A servo motor needs a barrel that grips its stator and carries away heat. The front joint face is the datum.

- Stator: 95.18 mm diameter, 78 mm long, starting at 7 mm. It must stay gripped at 120 °C against 8.1 N m, and loses 150 W.
- End castings: joint faces at 0 and 102 mm; spigots 102.36 mm diameter and 5 mm long, with O-rings.
- Four M6 bolts pass through on a 117 mm circle, at 26.5° from the horizontal and every 90°. All angles run anticlockwise from the right, seen from the rear.
- One 3 mm dowel at each end, 5.5 mm deep on the same circle: front at 63.5°, rear at 153.5°.
- Room: 135 mm square.
- Still air up to 40 °C, with hose cleaning.
- Quantity: 2,000 a year.

Heat and grip both favour an aluminium barrel. Fins, corner scallops and bolt holes run the full length, so a 6063-T6 extrusion forms them all; sawing and boring finish it.

The section is 117 mm square. Each face has seven 3.5 mm grooves at 6 mm pitch, leaving 2.5 mm fins. The groove floors follow a 108 mm circle, so about 6.4 mm of wall remains around the stator and 2.7 mm at the end registers. The bolt holes sit in solid lands beside the grooves.

The 95 mm seat gives 0.18 mm interference. Heating by 180 K opens it by 95 × 23 × 10⁻⁶ × 180 = 0.39 mm, enough to drop the stator in. At 120 °C about 0.07 mm of grip remains. A 93 mm shoulder stops the stack at 7 mm. Both registers are 102.4 mm, with lead-ins for the O-rings.

The model, in build123d:

```python
"""Housing, built about z, which runs rearward; y is up. The front joint face, the brief's datum, lies at z = 55."""

from math import cos, radians, sin, sqrt, tan
from build123d import *

HOUSING_Z = 55
HOUSING_L = 102
REAR_Z = HOUSING_Z + HOUSING_L
LEAD_IN = 0.5
BODY, LAND = 117, 32
SCALLOP_R = BODY / 2 - LAND
FRAME_D = 108  # the frame size: the circle through the grooves' floors
GROOVES, GROOVE_PITCH, GROOVE_W = 7, 6, 3.5
GROOVE_X = [(k - (GROOVES - 1) / 2) * GROOVE_PITCH for k in range(GROOVES)]
EDGE_R = 0.5
TIE_CIRCLE = 117
TIE_ANGLE = 26.5
TIE_HOLE = 6.6
DOWEL_D = 3
DOWEL_DEPTH = 5.5
ORING_D = 100
ORING_GLAND = 1.2
REGISTER_D = ORING_D + 2 * ORING_GLAND
SPIGOT_L = 5
STATOR_D = 95
SHOULDER_D = 93
STACK_Z = 62


def polar(radius, angle):
    return radius * cos(radians(angle)), radius * sin(radians(angle))


def circle_of(diameter, count, start=0):
    return [polar(diameter / 2, start + k * 360 / count) for k in range(count)]


def square_of(side):
    return [(x * side / 2, y * side / 2) for x, y in ((1, 1), (-1, 1), (-1, -1), (1, -1))]


TIES = circle_of(TIE_CIRCLE, 4, TIE_ANGLE)
FRONT_DOWEL, REAR_DOWEL = circle_of(TIE_CIRCLE, 4, 90 - TIE_ANGLE)[:2]


def outline(points):
    """A face in the plane of radius and z, ready to revolve."""
    return Plane.XZ * Face(Wire.make_polygon(points))


def turned(points):
    """The solid that an outline of (radius, z) sweeps about z."""
    return Solid.revolve(outline(points), 360, Axis.Z)


def dowel_hole():
    """A reamed blind hole from z = 0 downward."""
    r, core = DOWEL_D / 2, DOWEL_D / 2 - 0.1
    return turned([(0, 0), (r, 0), (r, -DOWEL_DEPTH), (core, -DOWEL_DEPTH), (core, -DOWEL_DEPTH - 1), (0, -DOWEL_DEPTH - 1 - core * tan(radians(20)))])


def groove_floor(x):
    return sqrt((FRAME_D / 2) ** 2 - x ** 2)


def housing_section():
    """The extruded profile, with the tie bolts' holes and without its bore."""
    with BuildSketch() as section:
        Rectangle(BODY, BODY)
        with Locations(*square_of(BODY)):
            Circle(SCALLOP_R, mode=Mode.SUBTRACT)
        with PolarLocations(0, 4):
            with Locations(*[(groove_floor(x) + 10, x) for x in GROOVE_X]):
                SlotOverall(20, GROOVE_W, mode=Mode.SUBTRACT)
        fillet([v for v in section.vertices() if max(abs(v.X), abs(v.Y)) > BODY / 2 - 0.01], EDGE_R)
        with Locations(*TIES):
            Circle(TIE_HOLE / 2, mode=Mode.SUBTRACT)
    return section.sketch


def housing_bore_outline():
    """Registers, the stator's shoulder and its seat, from the front."""
    register, seat, shoulder, depth = REGISTER_D / 2, STATOR_D / 2, SHOULDER_D / 2, SPIGOT_L + 0.5
    return [(register + LEAD_IN, HOUSING_Z), (register, HOUSING_Z + 1), (register, HOUSING_Z + depth), (shoulder, HOUSING_Z + depth), (shoulder, STACK_Z), (seat, STACK_Z),
            (seat, REAR_Z - depth - 1), (seat + LEAD_IN, REAR_Z - depth), (register, REAR_Z - depth), (register, REAR_Z - 1), (register + LEAD_IN, REAR_Z)]


with BuildPart() as housing:
    with BuildSketch(Plane.XY.offset(HOUSING_Z)):
        add(housing_section())
    extrude(amount=HOUSING_L)
    add(turned([(0, HOUSING_Z), *housing_bore_outline(), (0, REAR_Z)]), mode=Mode.SUBTRACT)
    with Locations(Location((*FRONT_DOWEL, HOUSING_Z), (180, 0, 0)), Location((*REAR_DOWEL, REAR_Z))):
        add(dowel_hole(), mode=Mode.SUBTRACT)

result = housing.part
```
